- Left side of the fuselage shell of a 15 kg electric aircraft. Datum: x aft from the nose, y from the centre plane, z up from the runway.
- Meets the right side at y = 0. Frames bonded inside, ending with a firewall at x = 1010, take the concentrated loads.
- Must enclose a floor reaching y = 74 at z = 232 (x 291 to 701; y = 86 from x 520 to 590) and trays reaching y = 88 at z = 300 (x 707 to 920).
- Hatch: side seam starts at x = 82, z = 334, runs 455 aft and rises 4°. Its ends lean outward, 30° in front and 38° behind. A latch with two 2.2 mm screws sits at x = 470, z = 336.
- Wing underside: z = 395 at x = 745, 404 at x = 1010. The wing's front is notched for the fuselage back to x = 708, 83 to each side.
- A 17 mm steering sleeve passes down at x = 123, y = 0. A landing-gear bow, 66 wide with its top at z = 222, crosses at x = 880.
- Cooling inlet near x = 490: at least 350 mm².
- Outdoor use; 150 a year.

A metre-long shell at 150 a year can't pay for an injection mould, so I thermoform it in ASA, which stands sunlight. A female tool puts the accurate face outside, where the air and the hatch meet it.

The split on the centre plane lets the half leave the tool sideways, and 1.5° of draft on belly and back helps it. The frames carry the heavy loads, so a 1.2 mm wall is enough.

All openings are routed or drilled after forming. The hatch cut-out stands 0.4 outside the nominal seam and has 3.2 mm corners for the cutter. The upper edge follows the wing with 0.8 of air. The belly notch is 80 wide, 7 more than the bow on each side. Its top, at z = 224, stands 2 above the bow, and 1.7 is left where its 10.5 mm corners pass the bow's rear edge. With only the hatch seam's 0.4 above the bow, under 0.1 would be left there, which is less than routing can hold, and the shell's edge could keep the bow off its seat. The bow crosses both halves, so I ask the right half's designer for the same notch. This half takes its share of a 19 mm hole round the steering sleeve, which leaves 1 mm all round. Two 16 mm holes give 402 mm² of cooling inlet.

The model, in CadQuery:

```python
"""Left pod half."""

import math
import cadquery as cq

GLUE = 0.1  # bond line
BOND = 0.09  # half of the bond line between two shells
SEAM = 0.4  # half of an open seam
CLEAR = {2.2: 2.6, 3: 3.4, 4: 4.5, 5: 5.5, 6: 6.6}  # clearance holes
POD_WALL, POD_DRAFT = 1.2, 1.5
POD_ROWS = [  # x, half width, belly, widest line, crown, fullness below, fullness above
    (0, 0, 283, 283, 283, 2.1, 2.1),
    (10, 30, 257, 284, 314, 2.1, 2.1),
    (35, 55, 240, 287, 344, 2.2, 2.2),
    (80, 78, 229, 296, 380, 2.4, 2.3),
    (150, 100, 222, 306, 410, 2.7, 2.3),
    (250, 115, 216, 314, 432, 3, 2.3),
    (350, 119, 213, 316, 435, 3.2, 2.3),
    (460, 117, 212, 316, 426, 3.2, 2.3),
    (570, 115, 212, 316, 424, 3.2, 2.3),
    (650, 113, 212, 316, 435, 3.2, 2.6),
    (710, 112, 212, 316, 442, 3.2, 5.5),
    (830, 109, 212, 318, 442, 3.2, 5.5),
    (915, 101, 214, 320, 440, 3.2, 5),  # the tail of the pod
    (965, 91, 224, 322, 436, 3.1, 5),
    (997, 82, 238, 325, 432, 3, 5),
]
TAPER_END, POD_END = POD_ROWS[-1][0], 1010  # round the firewall the shell runs straight
HATCH_X, HATCH_Z, HATCH_RISE = 82, 334, 4  # front corner of the side seam, and its slope
HATCH_LONG, HATCH_FRONT_LEAN, HATCH_REAR_LEAN = 455, 30, 38
HATCH_LATCH_X, HATCH_LATCH_Z = 470, 336
TRIM_RADIUS = 3.2  # inside corners of routed shells
INLET_D, INLET_X, INLET_Y = 16, (480, 502), 13
WING_X = 652
WING_Z = 405
ROOT_CHORD = 370
WING_WALL = 0.8
WING_FOIL = [(0, 0.02), (0, -0.024), (0.046, -0.0318), (0.055, -0.0315), (0.13, -0.029)]  # lower face
NOTCH_Y, NOTCH_X = 83, 56  # the pod rises into this notch
LATCH_PITCH = 9
AXLE_X = 880
BOW_Z = 222
BOW_MIDDLE = (66, 100)  # broader round its bolts
BOW_AIR = 2  # from the bow up to the top of the belly's notch
STRUT_X = 123
STRUT_HOLE = 19
HATCH = cq.Location((HATCH_X, 0, HATCH_Z), (0, 1, 0), -HATCH_RISE)


def sin(degrees):
    return math.sin(math.radians(degrees))


def cos(degrees):
    return math.cos(math.radians(degrees))


def tan(degrees):
    return math.tan(math.radians(degrees))


def spline(points):
    return cq.Edge.makeSpline(points, parameters=list(range(len(points))))


def flat(edges):
    return cq.Face.makeFromWires(cq.Wire.assembleEdges(edges))


def seat(at, normal, toward=(1, 0, 0)):
    """A place with z along the normal and x as near to toward as it can be."""
    normal, toward = cq.Vector(normal).normalized(), cq.Vector(toward)
    return cq.Location(cq.Plane(at, toward - normal * toward.dot(normal), normal))


def solve(short, low, high):
    """Where short(value) turns from true to false."""
    for _ in range(32):
        middle = (low + high) / 2
        low, high = (middle, high) if short(middle) else (low, middle)
    return low


def drills(holes):
    """What holes (place, diameter, depth) take away, going down from just above each place."""
    return [
        cq.Solid.makeCylinder(diameter / 2, depth + 3).moved(place * cq.Location((0, 0, -depth)))
        for place, diameter, depth in holes
    ]


def pod_row(x):
    """The row at x, on curves that pass through the given rows and never overshoot them."""
    at = [math.sqrt(row[0]) for row in POD_ROWS]
    s = math.sqrt(x)
    k = min(max(sum(a <= s for a in at) - 1, 0), len(at) - 2)
    h, t, out = at[k + 1] - at[k], (s - at[k]) / (at[k + 1] - at[k]), []
    for column in list(zip(*POD_ROWS))[1:]:
        rates = [(column[i + 1] - column[i]) / (at[i + 1] - at[i]) for i in range(len(at) - 1)]
        slopes = [rates[0], *(2 * p * q / (p + q) if p * q > 0 else 0 for p, q in zip(rates, rates[1:])), rates[-1]]
        out.append(
            (1 + 2 * t) * (1 - t) ** 2 * column[k]
            + t * (1 - t) ** 2 * h * slopes[k]
            + t * t * (3 - 2 * t) * column[k + 1]
            + t * t * (t - 1) * h * slopes[k + 1]
        )
    return out


def pod_point(x, angle):
    """A point of the right side: -90 is the keel, 90 the crown."""
    half, belly, mid, crown, below, above = pod_row(x)
    n, high = (above, crown - mid) if angle > 0 else (below, mid - belly)
    r = (abs(cos(angle)) ** n + abs(sin(angle)) ** n) ** (-1 / n)
    y = half * r * cos(angle)
    return cq.Vector(x, y, mid + (high - y * tan(POD_DRAFT)) * r * sin(angle))


def pod_normal(x, angle):
    angle = max(min(angle, 89.9), -89.9)
    up = pod_point(x, angle + 0.1) - pod_point(x, angle - 0.1)
    back = pod_point(x + 0.05, angle) - pod_point(x - 0.05, angle)
    return up.cross(back).normalized()


def pod_side(x, z):
    """The point of the right side at that height, and its normal."""
    angle = solve(lambda a: pod_point(x, a).z < z, -90, 90)
    return pod_point(x, angle), pod_normal(x, angle)


def pod_belly(x, y):
    """The point of the belly at y, and its normal."""
    angle = solve(lambda a: pod_point(x, a).y < y, -90, 0)
    return pod_point(x, angle), pod_normal(x, angle)


def pod_section(x, lift, stay=False):
    """Points from keel to crown, lift outside the skin; near the nose the section moves along x unless it must stay."""
    angles = [9 * k for k in range(-10, 11)]
    normals = [pod_normal(x, a) for a in angles]
    shift = 0 if stay else lift * sum(n.x for n in normals) / len(normals)
    return [
        pod_point(x, a) + cq.Vector(shift, 0, 0) + cq.Vector(0, n.y, n.z) * ((lift - shift * n.x) / (1 - n.x**2))
        for a, n in zip(angles, normals)
    ]


def pod_stations(first=0.5, last=TAPER_END, count=46):
    """Places of the sections, closer together toward the nose."""
    return [first + (last - first) * 1.15 * t * t / (t + 0.15) for t in (k / (count - 1) for k in range(count))]


def sheet_through(sections):
    """A smooth face through sections, and its edges: first section, one side, last section, other side."""
    half = len(sections[0]) // 2
    middle = sections[len(sections) // 2]
    widest = cq.Vertex.makeVertex(*middle[half].toTuple())
    loft = cq.Solid.makeLoft([cq.Wire.assembleEdges([spline(points)]) for points in sections])
    face = min(loft.Faces(), key=lambda f: f.distance(widest))
    middles = [cq.Vertex.makeVertex(*p.toTuple()) for p in (sections[0][half], middle[0], sections[-1][half], middle[-1])]
    return face, [min(face.Edges(), key=lambda e: e.distance(p)) for p in middles]


def pod_side_sections(lift):
    sections = [*(pod_section(x, lift) for x in pod_stations()[:-1]), pod_section(TAPER_END, lift, stay=True)]
    return [
        [cq.Vector(s[0].x, BOND, s[0].z), *s[1:-1], cq.Vector(s[-1].x, BOND, s[-1].z)]
        for s in sections
    ]


def pod_shell():
    """The right side's wall, from the bond line."""
    a, b = pod_side_sections(0), pod_side_sections(-POD_WALL)
    (outer, out), (inner, ins) = sheet_through(a), sheet_through(b)
    tips = [cq.Edge.makeLine(s[0][0], s[0][-1]) for s in (a, b)]
    ends = [cq.Edge.makeLine(a[-1][k], b[-1][k]) for k in (0, -1)]
    rear = flat([out[2], ends[0], ins[2], ends[1]])
    seam = flat([tips[0], out[1], ends[0], ins[1], tips[1], ins[3], ends[1], out[3]])
    faces = [outer, inner, flat([out[0], tips[0]]), flat([ins[0], tips[1]]), rear, seam]
    wall = cq.Solid.makeSolid(cq.Shell.makeShell(faces))
    straight = cq.Solid.extrudeLinear(rear, cq.Vector(POD_END - GLUE - TAPER_END, 0, 0))
    return cq.Workplane(obj=wall).union(cq.Workplane(obj=straight))


def hatch_outline(grow):
    """The hatch from the side, in its own frame."""
    front, rear, high = tan(HATCH_FRONT_LEAN), tan(HATCH_REAR_LEAN), 120
    a, b = -grow / cos(HATCH_FRONT_LEAN), HATCH_LONG + grow / cos(HATCH_REAR_LEAN)
    return [(a - high * front, high), (a + grow * front, -grow), (b - grow * rear, -grow), (b + high * rear, high)]


def on_side(place, x, z):
    p = (place * cq.Location((x, 0, z))).toTuple()[0]
    return p[0], p[2]


def bezier(controls, t):
    while len(controls) > 1:
        controls = [a + (b - a) * t for a, b in zip(controls, controls[1:])]
    return controls[0]


def flat_z(ahead, lift):
    """Height of the straight part, so far ahead of the trailing edge, lift outside the skin's inner side."""
    slope = WING_FOIL[-1][1] / (1 - WING_FOIL[-1][0])
    return slope * ahead - lift * math.hypot(1, slope)


def foil_nose(chord, wall, lift):
    """The points of the lower face's nose, lift outside the skin's inner side."""
    controls = [cq.Vector(wall + x * (chord - wall), z * (chord - wall), 0) for x, z in WING_FOIL]
    steps = [b - a for a, b in zip(controls, controls[1:])]
    nose = []
    for k in range(13):
        p, t = bezier(controls, k / 12), bezier(steps, k / 12).normalized()
        nose.append((p.x + lift * t.y, p.y - lift * t.x))
    return nose


def saddle_z(x):
    """The pod's edge under the wing."""
    return WING_Z + flat_z(ROOT_CHORD - (x - WING_X), WING_WALL + 2 * SEAM)


HATCH_LATCH = seat(*pod_side(HATCH_LATCH_X, HATCH_LATCH_Z), (0, 0, 1))
POD_HOLES = [
    *((HATCH_LATCH * cq.Location((0, y, 0)), CLEAR[2.2], 3) for y in (-LATCH_PITCH / 2, LATCH_PITCH / 2)),
    *((seat(*pod_belly(x, INLET_Y)), INLET_D, 4) for x in INLET_X),
    (seat(pod_point(STRUT_X, -90), (0, 0, -1)), STRUT_HOLE, 5),
]

# what is routed right through a pod half
hatch = (
    cq.Workplane("XZ", origin=(0, -5, 0))
    .polyline([on_side(HATCH, *p) for p in hatch_outline(SEAM)])
    .close()
    .extrude(-140)
    .edges("|Y")
    .fillet(TRIM_RADIUS)
)
front, rear = WING_X + NOTCH_X - 1, POD_END + 15
saddle_outline = [
    (front, 480),
    (front, saddle_z(front) + 0.5),
    (front + 38, saddle_z(front + 38)),
    (rear + 20, saddle_z(rear + 20)),
    (rear + 20, 480),
    (front, 480),
]
saddle = (
    cq.Workplane("XZ", origin=(0, -5, 0))
    .placeSketch(cq.Sketch().polygon(saddle_outline).vertices().fillet(10.5))
    .extrude(-140)
)
bow = (
    cq.Workplane("XZ", origin=(AXLE_X, -5, BOW_Z + BOW_AIR - 20))
    .rect(BOW_MIDDLE[0] + 14, 40)
    .extrude(-140)
    .edges("|Y")
    .fillet(10.5)
)

# and what only down to the wing's notch
nose = [(WING_X + x, WING_Z + z) for x, z in foil_nose(ROOT_CHORD, WING_WALL, WING_WALL + 2 * SEAM)]
shoulder = (
    cq.Workplane("XZ", origin=(0, NOTCH_Y - 1, 0))
    .spline(nose, parameters=list(range(len(nose))))
    .lineTo(front + 38, saddle_z(front + 38))
    .lineTo(front + 38, 460)
    .lineTo(nose[0][0], 460)
    .close()
    .extrude(-50)
)

half = pod_shell().cut(hatch).cut(saddle).cut(bow).cut(shoulder)
for drill in drills(POD_HOLES):
    half = half.cut(cq.Workplane(obj=drill))

result = half.mirror("XZ")
```
